Please design the bearing strip for the flank of a sliding square rod, 4,000 a year.

The rod is 12.45 mm wide and runs in the middle of an aluminium channel 14.35 mm wide. Datum is the middle of the channel's lower edge, where wall meets floor. The bearing wall reaches 13.05 mm to each side of it and 12.95 mm up to a cover, which overhangs the space beside the rod by about 0.6 mm. At the datum the floor has a well along the wall, 11 mm long, 4 mm wide and 2.5 mm deep, with half-round ends.

The rod slides 19.05 mm at 0.5 m/s and presses with up to 42 N at the channel's front end and about 220 N at its rear end. It may run dry, from -25 to +70 °C. The strip must not creep along the channel, even if its bond weakens.

Filled PTFE runs dry on steel over the whole temperature range. It comes as tape with an etched back that takes epoxy, so a knife-cut outline is all the strip needs.

Each side of the rod has 0.95 mm of room. The tape takes 0.8 mm and the epoxy 0.1 mm, leaving 0.05 mm of running play.

The strip is 26.1 mm long, the full bearing wall, because the side loads peak at its two ends. At 12.8 mm high it stays 0.15 mm below the cover, whose overhang stops it from lifting out.

A tab 8 mm long and 2.2 mm deep drops from the middle of the lower edge into the well. It stops the strip from creeping if the bond weakens. The well's half-round ends leave the tab only about 0.1 mm either way, and the rest of the well takes spare epoxy.

The model, in FreeCAD:

```python
"""Side liner. Its lower edge runs along X, and Y points up to the cover.

The running face lies at z = 0, 0.9 mm from the datum at the wall; Z points to the wall.
"""

import FreeCAD as App
import Part
from FreeCAD import Vector

AXIS_Z = 15.1
SQUARE = 12.45
LINER_T, GUIDE_PLAY, LINER_GAP = 0.8, 0.1, 0.3
GUIDE = SQUARE + GUIDE_PLAY
LINER_PROUD = 0.4  # from the underside of the rod's guide down to the channel's floor
DECK_Z, FLOOR_Z = AXIS_Z + GUIDE / 2, AXIS_Z - GUIDE / 2 - LINER_PROUD
LINER_L = 26.1
SIDE_LINER_H = DECK_Z - FLOOR_Z - LINER_GAP / 2
TAB_L, TAB_H = 8, 2.2  # each side liner has a tab

liner = Part.makeBox(LINER_L, SIDE_LINER_H, LINER_T, Vector(-LINER_L / 2, 0, 0))
tab = Part.makeBox(TAB_L, TAB_H, LINER_T, Vector(-TAB_L / 2, -TAB_H, 0))

result = liner.fuse(tab).removeSplitter()
Part.show(result)
```
